- Closes the shaft end of a servo motor, holds its front bearing and bolts it to the machine. 30,000 a year.
- Datum: mounting face, plus toward the machine; Y points to the connectors.
- Machine: 80 mm square face, pilot 70 h7 × 3 mm, four M6 on a 90 mm circle on the diagonals.
- Bearing 6204 (47 × 14 mm), front face at 0. It brings 549 N across, 259 N forward, 35 N rearward, and must not creep.
- The shaft's circlip sweeps 27.2 mm diameter, up to +1.3.
- Motor frame from −12: 80 mm square, corner grooves starting 26 mm from the centre lines, bore 75 H7 with an O-ring. Four M4 screws on an 83 mm circle, at 31° and every 90°, end at −3.7. A 2 mm dowel at (15.5, −37.8) stands out 4 mm.
- Winding behind −18; on a 66.4 mm circle its end caps reach −15.8.
- Hosed down outside; this leaves out the gap round the shaft.

The face must be stiff and the seats true, while the rest only links them. At 30,000 a year that suits a die casting in A380, turned on both sides.

The bearing seat is bored to 47.02 mm for retaining compound, which stops creep. A lip in front takes the 259 N, and a groove of 49.5 × 1.85 mm behind takes a retaining ring for the rearward load. The 30 mm centre hole passes the circlip.

A 74.94 mm spigot, 3.5 mm long, centres the frame and closes its O-ring recess. Between spigot and bearing boss lies a pocket with eight ribs, which keeps the casting's walls even. The boss ends at −17.5, just clear of the winding.

The M4 holes are blind: their drill points stop 0.9 mm behind the mounting face, so no water gets in along the threads. The ears are 8 mm thick, and the corners behind them are cut back for the M6 heads.

The part in build123d (millimetres):

```python
"""Front flange."""

from functools import cache
from math import cos, radians, sin, tan
from build123d import *

SIDE = 80
LAND = 26  # half the flat between two corner grooves
GROOVE_R = 6
EDGE_R = 0.6
CORNER_R = 7.5
PILOT_D, PILOT_H = 70, 3  # 80 mm servo flange: pilot 70 h7, four M6 holes on a 90 circle
MOUNT_PCD, MOUNT_D = 90, 6.6
Z_EAR = -8
Z_FRAME = -12
SPIGOT_PLAY = 0.06
LEAD_IN = 0.5
STOCK = 0.5  # left on cast faces that are machined
TAP_DRILL = {2: 1.6, 2.5: 2.05, 3: 2.5, 4: 3.3}
PITCH = {2: 0.4, 2.5: 0.45, 3: 0.5, 4: 0.7}
DRILL_POINT = 140
BORE_D = 75
SPIGOT_L = 3.5
TIE_PCD = 83
TIE_ANGLE = 31
TIE_ANGLES = [TIE_ANGLE + 90 * k for k in range(4)]
LUG_ANGLES = [90 - a for a in TIE_ANGLES]  # four more places on the same circle, which take no screw here and are cored to keep the walls even
TIE_THREAD = 9.4
DOWEL_HOLE = 2.1
DOWEL_DEPTH = 5
DOWEL_AT = (15.5, -37.8)
FRONT_BEARING = (20, 47, 14, 28.6)  # 6204: bore, outside, width, inner ring
Z_FRONT_BEARING = -FRONT_BEARING[2]
CLIP_D = 49.5
CLIP_GROOVE = 1.85
FRONT_SEAT_D = FRONT_BEARING[1] + 0.02  # within H7; retaining compound keeps the outer ring from creeping
FLANGE_DRAFT, CORE_DRAFT = 1, 3
FRONT_BOSS_D, Z_FRONT_BOSS = 55, -17.5
POCKET_D, Z_POCKET, RIBS, RIB_T = 69, -3, 8, 2.5
RELIEF_D, RELIEF_H, FRONT_HOLE_D = 40, 1, 30  # the hole passes the circlip, and the press tool that backs the bearing's inner ring while the shaft is pressed in
LOBE_CORE_D, LOBE_CORE_L = 5, 9


def polar(r, angle):
    return r * cos(radians(angle)), r * sin(radians(angle))


def around(pcd, angles, z=0):
    return [(*polar(pcd / 2, a), z) for a in angles]


def lean(height, draft):
    return height * tan(radians(draft))


def outline(points, plane=Plane.XY, rounds=()):
    """A closed polygon; rounds lists (corner number, radius)."""
    with BuildSketch() as sketch:
        with BuildLine():
            Polyline(*points, close=True)
        make_face()
        for k, r in rounds:
            fillet(sketch.vertices().sort_by_distance((*points[k], 0))[0], r)
    face = sketch.face()
    return plane * (face if face.normal_at().Z > 0 else -face)


def turned(points, rounds=()):
    """Half a section through the axis, as (radius, z)."""
    return outline(points, Plane.XZ, rounds)


def band(r0, r1, z0, z1):
    return turned([(r0, z0), (r1, z0), (r1, z1), (r0, z1)])


def body_section(z, side=SIDE):
    """The square with its four corner grooves, which leave room for the mounting screws and their key."""
    less = (SIDE - side) / 2
    with BuildSketch(Plane.XY.offset(z)) as sketch:
        Rectangle(side, side)
        with GridLocations(2 * (LAND - less) + SIDE / 2, 2 * (LAND - less) + SIDE / 2, 2, 2):
            RectangleRounded(SIDE / 2, SIDE / 2, GROOVE_R + less, mode=Mode.SUBTRACT)
        fillet([v for v in sketch.vertices() if max(abs(v.X), abs(v.Y)) > side / 2 - 0.01], 2 * EDGE_R - less)
    return sketch.sketch


def prism(sketch, height, draft):
    """An extrusion along z whose walls lean in by the draft; height is negative downward."""
    face = sketch.faces()[0]
    solid = Solid.extrude(face, (0, 0, height))
    return solid.draft([f for f in solid.faces() if abs(f.normal_at().Z) < 1e-6], Plane(face.center(), z_dir=(0, 0, height)), draft)


def pin(d, depth, draft):
    """A tapered round from z = 0; depth is negative downward."""
    with BuildPart() as part:
        revolve(turned([(0, 0), (d / 2, 0), (d / 2 - lean(abs(depth), draft), depth), (0, depth)]), Axis.Z)
    return part.part


def drilled_depth(size, thread):
    return thread + 1.6 * PITCH[size]


def tapped(size, thread):
    """A blind tapped hole from z = 0 downward, with its drill's run-out and point."""
    r, depth = TAP_DRILL[size] / 2, drilled_depth(size, thread)
    with BuildPart() as part:
        revolve(turned([(0, 0), (size / 2, 0), (size / 2, -thread), (r, -thread), (r, -depth), (0, -depth - r / tan(radians(DRILL_POINT / 2)))]), Axis.Z)
    return part.part


def drilled(d, depth):
    """A blind hole from z = 0 downward, with its drill's point."""
    with BuildPart() as part:
        revolve(turned([(0, 0), (d / 2, 0), (d / 2, -depth), (0, -depth - d / 2 / tan(radians(DRILL_POINT / 2)))]), Axis.Z)
    return part.part


FLIP = Rotation(0, 180, 0)


@cache
def flange_casting():
    rear, bore = Z_FRAME - STOCK, FRONT_BEARING[1] / 2 - 0.3
    spigot_end = Z_FRAME - SPIGOT_L
    with BuildPart() as part:
        with BuildSketch(Plane.XY.offset(Z_EAR), mode=Mode.PRIVATE) as plate:
            RectangleRounded(SIDE, SIDE, CORNER_R)
        add(prism(plate.sketch, STOCK - Z_EAR, FLANGE_DRAFT))
        add(prism(body_section(Z_EAR), rear - Z_EAR, FLANGE_DRAFT))
        with Locations((0, 0, STOCK)):
            add(pin(PILOT_D + 2 * STOCK + 0.2, PILOT_H, CORE_DRAFT))
        with Locations((0, 0, rear)):
            add(pin(BORE_D + 2 * STOCK + 0.2, spigot_end - rear, CORE_DRAFT))
        # pocket between bearing boss and spigot, with ribs
        revolve(turned([(0, Z_FRONT_BOSS), (POCKET_D / 2, Z_FRONT_BOSS), (POCKET_D / 2 - lean(Z_POCKET - Z_FRONT_BOSS, CORE_DRAFT), Z_POCKET), (0, Z_POCKET)], [(2, 1.5)]), Axis.Z, mode=Mode.SUBTRACT)
        foot = FRONT_BOSS_D / 2 + lean(Z_POCKET - Z_FRONT_BOSS, CORE_DRAFT)
        revolve(turned([(0, Z_FRONT_BOSS), (FRONT_BOSS_D / 2, Z_FRONT_BOSS), (foot, Z_POCKET), (foot + 2, Z_POCKET), (foot + 2, Z_POCKET + 1), (0, Z_POCKET + 1)], [(2, 1.5)]), Axis.Z)
        with BuildSketch(Plane.XY.offset(Z_POCKET + 0.5), mode=Mode.PRIVATE) as rib:
            with Locations(((FRONT_BOSS_D + POCKET_D) / 4, 0)):
                Rectangle((POCKET_D - FRONT_BOSS_D) / 2 + 2, RIB_T + 1)
        with PolarLocations(0, RIBS):
            add(prism(rib.sketch, Z_FRAME - Z_POCKET + 1, CORE_DRAFT))
        # cored bearing seat and its relief
        floor = bore - lean(-Z_FRONT_BOSS, 1.6)
        revolve(turned([(0, Z_FRONT_BOSS), (bore, Z_FRONT_BOSS), (floor, -STOCK), (RELIEF_D / 2 - STOCK, -STOCK), (RELIEF_D / 2 - 2 * STOCK, RELIEF_H - STOCK), (0, RELIEF_H - STOCK)], [(2, 0.8)]), Axis.Z, mode=Mode.SUBTRACT)
        with Locations(*around(MOUNT_PCD, range(45, 360, 90), STOCK)):
            add(pin(MOUNT_D - 0.3, Z_EAR - STOCK, CORE_DRAFT), mode=Mode.SUBTRACT)
        with Locations(*around(TIE_PCD, TIE_ANGLES, rear)):
            add(pin(TAP_DRILL[4] - 0.1, 6, CORE_DRAFT), mode=Mode.SUBTRACT)
        with Locations(*around(TIE_PCD, LUG_ANGLES, rear)):
            add(pin(LOBE_CORE_D, LOBE_CORE_L, CORE_DRAFT), mode=Mode.SUBTRACT)
    return part.part


def spigot_profile(face, way):
    """Radius and z from a spigot's end to its shoulder; way is the side of the shoulder on which it stands."""
    r, end = (BORE_D - SPIGOT_PLAY) / 2, face + way * SPIGOT_L
    return [(r - LEAD_IN, end), (r, end - way * LEAD_IN), (r, face)]


bore, pilot, c = FRONT_SEAT_D / 2, PILOT_D / 2, LEAD_IN
with BuildPart() as part:
    add(flange_casting())
    revolve(turned([(0, PILOT_H), (pilot - c, PILOT_H), (pilot, PILOT_H - c), (pilot, 0), (SIDE, 0), (SIDE, 5), (0, 5)]), Axis.Z, mode=Mode.SUBTRACT)
    revolve(turned([*spigot_profile(Z_FRAME, -1), (SIDE, Z_FRAME), (SIDE, Z_FRAME - SPIGOT_L)]), Axis.Z, mode=Mode.SUBTRACT)
    revolve(turned([(0, Z_FRONT_BOSS), (bore + c, Z_FRONT_BOSS), (bore, Z_FRONT_BOSS + c), (bore, 0), (RELIEF_D / 2, 0), (RELIEF_D / 2, RELIEF_H),
                    (FRONT_HOLE_D / 2, RELIEF_H), (FRONT_HOLE_D / 2, PILOT_H), (0, PILOT_H)]), Axis.Z, mode=Mode.SUBTRACT)
    revolve(band(0, CLIP_D / 2, Z_FRONT_BEARING - CLIP_GROOVE, Z_FRONT_BEARING), Axis.Z, mode=Mode.SUBTRACT)
    with Locations(*around(MOUNT_PCD, range(45, 360, 90))):
        Hole(MOUNT_D / 2, -Z_EAR)
    with Locations(*[Location(p) * FLIP for p in around(TIE_PCD, TIE_ANGLES, Z_FRAME)]):
        add(tapped(4, TIE_THREAD), mode=Mode.SUBTRACT)
    with Locations(Location((*DOWEL_AT, Z_FRAME)) * FLIP):
        add(drilled(DOWEL_HOLE, DOWEL_DEPTH), mode=Mode.SUBTRACT)

result = part.part
```
